- Closes the gap between a cabin compartment's mouth and its two shut doors against dust and rattling.
- Mouth: a plastic rim 3 mm wide, 314 × 232 mm outside, with 24 mm corners. At the middle of top and bottom, a channel 12.7 mm wide inside and 4 mm deep breaks the rim outwards; a partition slides in through both.
- The doors' flat backs stop 2.5 mm in front of the rim. They hinge 176 mm to either side of the middle.
- Each door's drive can spare 0.6 N m for squeezing the seal.
- Indoors; doors shut up to a hundred times a day.
- Fitted by hand, without tools. 4,000 a year.

The spare 0.6 N m decides the material. I aim at 0.5 N m. One door's half of a strip 4 mm wide has most of its area along top and bottom, about 100 mm from the hinge, so the foam may push back with only about 4 kPa. That calls for soft open-cell foam, and little squeeze: at 3.5 mm thick it is pressed by 1 mm. The closing torque and the foam's set after many closings are to be tested.

A self-adhesive sheet cut on a steel-rule die gives the whole outline in one piece, so nobody joins strips at the corners. The strip is 4 mm wide: flush with the 3 mm rim outside, and 1 mm over it inside. Stuck on 0.5 mm askew, it bares that much of the rim's outer edge on one side, but still sits on 2.5 mm of it.

Below, it is open for 12.7 mm so that the partition can slide through. Above, it steps round the channel as a bridge 3 mm wide, which keeps the frame in one piece for handling.

The model, in FreeCAD:

```python
"""Door seal. Soft open-cell foam on a liner's mouth, open at the channels for the divider; the shut doors press it by 1, with 0.5 N m each.

x and z run from the middle of the mouth, z up; the front is -y, and the rim's face lies at y = -154.5.
"""

import math
import FreeCAD as App
import Part
from FreeCAD import Vector

WALL = 3
LINER_X = 157
LINER_H = 232
LINER_R = 24
LINER_FRONT = -154.5
LINER_BACK = 226
LINER_DRAFT = 0.7
GROOVE, DIVIDER_T, SEAL_T = 4, 3, 3.5
DIVIDER_PLAY = 0.2


def outline(us, vs, r=0):
    """A rectangle from us[0] to us[1] and vs[0] to vs[1], with corners r, as thick as the seal."""
    corner = Vector(us[0], LINER_FRONT - SEAL_T, vs[0])
    block = Part.makeBox(us[1] - us[0], SEAL_T, vs[1] - vs[0], corner)
    if r:
        block = block.makeFillet(r, [e for e in block.Edges if e.BoundBox.YLength > SEAL_T / 2])
    return block


def liner_taper(y):
    return (y - LINER_FRONT) * math.tan(math.radians(LINER_DRAFT))


def runner_half(y):
    """Half the width of a divider's edge, which widens with the draft of its channel."""
    return DIVIDER_T / 2 + liner_taper(LINER_BACK) - liner_taper(y)


x, z, gap = LINER_X, LINER_H / 2, runner_half(LINER_FRONT) + DIVIDER_PLAY
channel = gap + WALL

seal = outline((-x, x), (-z, z), LINER_R)
seal = seal.fuse(outline((-channel, channel), (-z - GROOVE, z + GROOVE))).removeSplitter()
seal = seal.cut(outline((4 - x, x - 4), (4 - z, z - 4), LINER_R - 4))
seal = seal.cut(outline((-gap, gap), (-z - 2 * GROOVE, z + GROOVE - WALL)))

result = seal.removeSplitter()
Part.show(result)
```
